- Insulates one end of one stator tooth from its coil and keeps the turns in place. Twelve teeth, both ends: 240,000 a year.
- Datum: the stack's end face; radii from the motor axis.
- Tooth: 8.2 wide from radius 27.4 to 40.5, then the yoke, with a 1.6 hole at radius 41.8.
- Coil: 0.8 wire, wound in place. Its end turns build up 1.9 at the inner end and 4.7 at the outer. The needle needs a lane 1.9 wide midway between teeth.
- Slot films stand 2.5 out of the stack beside the tooth.
- At the rear end a ring-shaped board, 1.6 thick, lies over the turns, with a 1.6 hole at radius 41.8 over each tooth.
- Stay between radii 26.25 and 43.5. At the front, a bearing hub of radius 30 ends 7 from the stack.
- Winding at 125 °C; everything is potted later.

At 240,000 a year one moulded shape should serve both ends of the tooth, so every cap has the board's peg, though only the rear ones use it. PBT with 30% glass, grade V0, takes the 125 °C and does not feed a fire.

The saddle is as wide as the tooth and 2.5 mm high, level with the slot films, so the wire never meets bare steel. Its long edges are rounded by 1.5 mm to turn the wire gently.

Two cheeks hold the coil. The inner one is 5.4 mm high, 1 mm above the turns there, and clears the bearing hub by 1.6 mm. The outer one is 7.5 mm high, against turns that reach 7.2 mm, and carries the board. Both are cut back at the sides to leave the needle its lane.

A 1.4 mm peg below enters the stack and one above enters the board, both at radius 41.8.

The part in CadQuery (millimetres):

```python
"""Tooth insulator. The cap on one end of a tooth. Two cheeks hold the coil; one peg locates the cap in the stack, the other locates the board."""

import math
import cadquery as cq

TEETH = 12
TOOTH_W = 8.2
SHOE_X = 27.4
YOKE_X = 40.5
SLOT_SLOPE = math.tan(math.pi / TEETH)
CAP_T = 2.5
TIP_CHEEK_T = 1.1
TIP_CHEEK_H = 5.4
CHEEK_R = 42.8
CHEEK_H = 7.5
PEG_X = 41.8
PEG_D = 1.4
PEG_H = 2.2
COIL_GAP = 2


def coil_half_width(x):
    return x * SLOT_SLOPE - COIL_GAP / 2


tip = SHOE_X - TIP_CHEEK_T
insulator = (
    cq.Workplane("XY")
    .center((SHOE_X + YOKE_X) / 2, 0)
    .box(YOKE_X - SHOE_X + 1, TOOTH_W, CAP_T, centered=(True, True, False))
    .edges("|X")
    .edges(">Z")
    .fillet(1.5)
)

tip_cheek = (
    cq.Workplane("XY")
    .center(tip + TIP_CHEEK_T / 2, 0)
    .rect(TIP_CHEEK_T, 2 * coil_half_width(tip))
    .extrude(TIP_CHEEK_H, taper=0.6)
)

half_width = coil_half_width(YOKE_X)
corner_x = math.sqrt(CHEEK_R**2 - half_width**2)
cheek = (
    cq.Workplane("XY")
    .moveTo(YOKE_X, -half_width)
    .lineTo(corner_x, -half_width)
    .threePointArc((CHEEK_R, 0), (corner_x, half_width))
    .lineTo(YOKE_X, half_width)
    .close()
    .extrude(CHEEK_H, taper=0.6)
)

peg = cq.Workplane("XY").center(PEG_X, 0).circle(PEG_D / 2).extrude(PEG_H)

result = (
    insulator.union(tip_cheek)
    .union(cheek)
    .union(peg.translate((0, 0, -PEG_H)))
    .union(peg.translate((0, 0, CHEEK_H)))
)
```
